Front end wall of a patrol robot's welded, splash-proof tub; it also braces a camera mast. In mm: x left of centre, y rearward, z above ground.
- Tub: sides 376.2 apart inside, floor top at z 96.9, lower front corners cut at 45° by 70. The wall's outer face is at y −245.
- Deck: rests at z 395, from y −277 rearward.
- Body panel: 504 wide inside, back face at y −353.5, which the part must reach and close off from below.
- Mast brace, 128 wide: four M5 screws at x −241 and −129, z 411 and 429; 825 N rearward at z 420. Two gussets will be welded behind it, and a knee under them at x −185, back to the wall.
- Nose bracket: welded on at x ±18, z 178 to 290.
- Openings (x, z): air, 76 circle (−75, 245), under a welded hood that is open only below; loudspeaker, 73 (110, 235), M4 at ±31.5; switch M40 (90, 358); sensors M18 (0 and ±90, 312); glands M16 (−150, 205), M12 (±168, 292).
- 25 a year.

One sheet can be the wall, the body's underside and the mast's support, so I cut it by laser and fold it three times. 5052 bends and welds well.

The brace sets the gauge. 825 N acting 25 mm above the flange is 20.6 N m. Over the brace's 128 mm, 2.28 mm sheet sees 186 MPa before the gussets help. That is just under the typical yield of 5052-H32, 193 MPa, but over the guaranteed 160 or so, so the gussets are needed. In 1.9 mm it would be 268 MPa. The flange behind the gussets bears the same moment, and there the knee stiffens it.

From the floor the sheet rises at 45°, stands up to z 395, runs 108 mm forward and turns up as a lip to z 442, above the upper screws. The wall is 376.2 wide to fit between the sides; flange and lip widen to 497, which leaves 3.5 to the body panel at each side. The panel needs that play to slide on, but the two slots do not close the body off as asked: a strip of soft foam must be stuck along each side of the body, for the flange's edge to press into. The lip takes press-in M5 nuts, since nobody can hold a nut behind it later. The air opening is nine slots, 5 mm wide at a pitch of 8, which keep the wall in one piece across the circle.

The part in OpenSCAD (millimetres):

```openscad
// Tub front. Its wide flange closes the body's underside, and the lip takes the mast's brace.

$fn = 96;
eps = 0.1;

LEFT = 1;
RIGHT = -1;
SIDES = [LEFT, RIGHT];
THIN = 1.52;
// the tub's front, which braces the mast, has the thicker gauge
TUB_T = 1.9;
WALL = 2.28;
WALL_R = 3;
CLINCH_4 = 5.4;  // hole
CLINCH_5 = 6.4;
TUB_X = 190;
TUB_FRONT = -245;
TUB_FLOOR = 95;
TUB_TOP = 395;
TUB_IN = TUB_X - TUB_T;
TUB_BEVEL = 70;
TUB_LIP = 442;
ISOLATOR_AT = [90, 358];
ISOLATOR_D = 40;
SONAR_X = [-90, 0, 90];
SONAR_Z = 312;
SONAR_D = 18;
FRONT_GLAND_AT = [168, 292];
SPEAKER_AT = [110, 235];
SPEAKER_HOLE = 73;
SPEAKER_SCREWS = [for (x = [-31.5, 31.5], y = [-31.5, 31.5]) [x, y]];
HEAD_GLAND_AT = [-150, 205];
FRONT_VENT_AT = [-75, 245];
VENT_SLOT = 5;
VENT_PITCH = 8;
FAN_BORE = 76.4;
RIB_X = 253.5;
PANEL_Y = -355;
MAST_AT = [-185, -420];
BRACE_SCREWS = [411, 429];
EAR_X = 56;
EAR_SCREWS = [for (side = SIDES, z = BRACE_SCREWS) [MAST_AT[0] + side * EAR_X, z]];

lip = PANEL_Y + THIN + WALL / 2;
middle = TUB_FRONT + WALL / 2;
foot = TUB_FLOOR + TUB_T + WALL / 2 * sqrt(0.5);
toe = [middle + TUB_BEVEL - WALL, foot];

function heading(a, b) = atan2(b[1] - a[1], b[0] - a[0]);
function normal(angle) = [-sin(angle), cos(angle)];

// A line beside the rounded path through these corners; positive shifts go to its left.
function beside(corners, radius, shift, steps = 24) =
    let (last = len(corners) - 1)
    [
        corners[0] + shift * normal(heading(corners[0], corners[1])),
        for (i = [1 : last - 1])
            let (
                start = heading(corners[i - 1], corners[i]),
                change = heading(corners[i], corners[i + 1]) - start,
                bend = change > 180 ? change - 360 : change < -180 ? change + 360 : change,
                r = sign(bend) * radius,
                centre = corners[i] - radius * tan(abs(bend) / 2) * [cos(start), sin(start)] + r * normal(start)
            )
            for (k = [0 : steps]) centre + (shift - r) * normal(start + bend * k / steps),
        corners[last] + shift * normal(heading(corners[last - 1], corners[last]))
    ];

// The section of bent sheet, from the corners of its middle line.
module bent_section(thickness, radius, corners) {
    one = beside(corners, radius + thickness / 2, thickness / 2);
    other = beside(corners, radius + thickness / 2, -thickness / 2);
    polygon(concat(one, [for (i = [len(other) - 1 : -1 : 0]) other[i]]));
}

// Holes of this diameter at these spots.
module holes(diameter, spots) {
    for (spot = spots) translate(spot) circle(d = diameter);
}

module slot(length, width) {
    hull()
        for (side = SIDES) translate([side * (length - width) / 2, 0]) circle(d = width);
}

// Slots across a circle as wide as the fan.
module vent(at, pitch = VENT_PITCH) {
    rows = floor((FAN_BORE - VENT_SLOT) / 2 / pitch);
    for (row = [-rows : rows]) {
        y = row * pitch;
        translate([at[0], at[1] + y])
            slot(round(sqrt(pow(FAN_BORE, 2) - 4 * pow(y, 2))) - 2, VENT_SLOT);
    }
}

// Cuts an XZ outline through the sheet whose middle is at y.
module cut_through(y) {
    translate([0, y, 0])
        rotate([90, 0, 0])
            linear_extrude(WALL + 2 * eps, center = true) children();
}

// An end wall between the tub's sides, bevelled below; its lower corners clear the tub's bends.
module tub_end() {
    difference() {
        rotate([90, 0, 90])
            linear_extrude(2 * (RIB_X - 5), center = true)
                bent_section(WALL, WALL_R, [
                    toe,
                    [middle, foot + TUB_BEVEL - WALL],
                    [middle, TUB_TOP - WALL / 2],
                    [lip, TUB_TOP - WALL / 2],
                    [lip, TUB_LIP]
                ]);
        for (side = SIDES) {
            translate([side * (TUB_IN + 50) - 50, TUB_FRONT - WALL_R - 2, 0])
                cube([100, 200, TUB_LIP]);
            translate([side * TUB_IN, toe[0], toe[1]])
                rotate([-45, 0, 0])
                    cube([2 * WALL_R, 3 * WALL_R, 2 * WALL], center = true);
        }
        cut_through(middle)
            holes(SONAR_D + 0.5, [for (x = SONAR_X) [x, SONAR_Z]]);
    }
}

difference() {
    tub_end();
    cut_through(middle) {
        vent(FRONT_VENT_AT);
        holes(16.4, [HEAD_GLAND_AT]);
        holes(12.4, [for (side = SIDES) [side * FRONT_GLAND_AT[0], FRONT_GLAND_AT[1]]]);
        holes(ISOLATOR_D + 0.5, [ISOLATOR_AT]);
        translate(SPEAKER_AT) {
            circle(d = SPEAKER_HOLE);
            holes(CLINCH_4, SPEAKER_SCREWS);
        }
    }
    cut_through(lip) holes(CLINCH_5, EAR_SCREWS);
}
```
